In a water-driven pool cleaner, one shaft carries a turbine rotor in the middle and a pinion at each end, and passes up to 0.1 N·m, all of it to one pinion if the other wheel runs free. Measured from mid-length, it runs in two 626 bearings (6 mm bore, 6 mm wide) whose inner faces stand at ±68 mm; a 2.5 x 12 mm cross pin at +12.5 mm, which must stay put by itself, drives the rotor, and each pinion has a D-shaped bore from 88.5 to 95.5 mm with its flat 2.2 mm from the axis and a 0.3 mm barb that catches outwards at 92.3 to 93.6 mm. It works submerged in chlorinated water at about 280 rpm, and 30,000 are made a year.

Stainless 316 suits constant chlorinated water. Bar ready ground to 6 mm h6 is a stock size and fits the 6 mm bearings as bought, so it is sawn to 191 mm and needs no grinding.

Each end has a flat 2.2 mm from the axis, starting at 88.5 mm, to turn the pinion. A notch across the flat at 93 mm, 1.6 mm wide and 0.4 mm deep, takes the pinion's barb, so no clip or screw is needed. Both flats face the same way; they, the notches and the pin hole are cut in one set-up.

The hole at 12.5 mm is 2.48 mm across, so the 2.5 mm pin presses in and stays.

Each end is weakest at the notch, 4.8 mm high. Taken as a 4.8 mm round, 0.1 N·m gives 16 × 100 / (π × 4.8³) = 4.6 MPa, which is very low for this steel. The pin hole leaves less metal, but even three times that stress would be safe there.

CAD program (FreeCAD, mm):

```python
"""Drive shaft."""

import FreeCAD as App
import Part
from FreeCAD import Vector

SIDES = (1, -1)
SHAFT_D, SHAFT_END, FLAT_X, FLAT_Z, PIN_X, PIN_D = 6, 95.5, 88.5, 2.2, 12.5, 2.5
PIN_HOLE, NOTCH_X, NOTCH_W, NOTCH_DEPTH = PIN_D - 0.02, 93, 1.6, 0.4

# Turned so that the seam lies on the side, clear of the flats and the pin hole
shaft = Part.makeCylinder(
    SHAFT_D / 2, 2 * SHAFT_END, Vector(-SHAFT_END, 0, 0), Vector(1, 0, 0)
).rotated(Vector(0, 0, 0), Vector(1, 0, 0), 90)

flats = [
    Part.makeBox(20, 10, 4, Vector(s * (FLAT_X + 10) - 10, -5, FLAT_Z))
    for s in SIDES
]
notches = [
    Part.makeBox(
        NOTCH_W, 10, 2 * NOTCH_DEPTH,
        Vector(s * NOTCH_X - NOTCH_W / 2, -5, FLAT_Z - NOTCH_DEPTH),
    )
    for s in SIDES
]
pin_hole = Part.makeCylinder(PIN_HOLE / 2, 10, Vector(PIN_X, 0, -5))

result = shaft.cut(flats).cut(notches).cut(pin_hole)
Part.show(result)
```
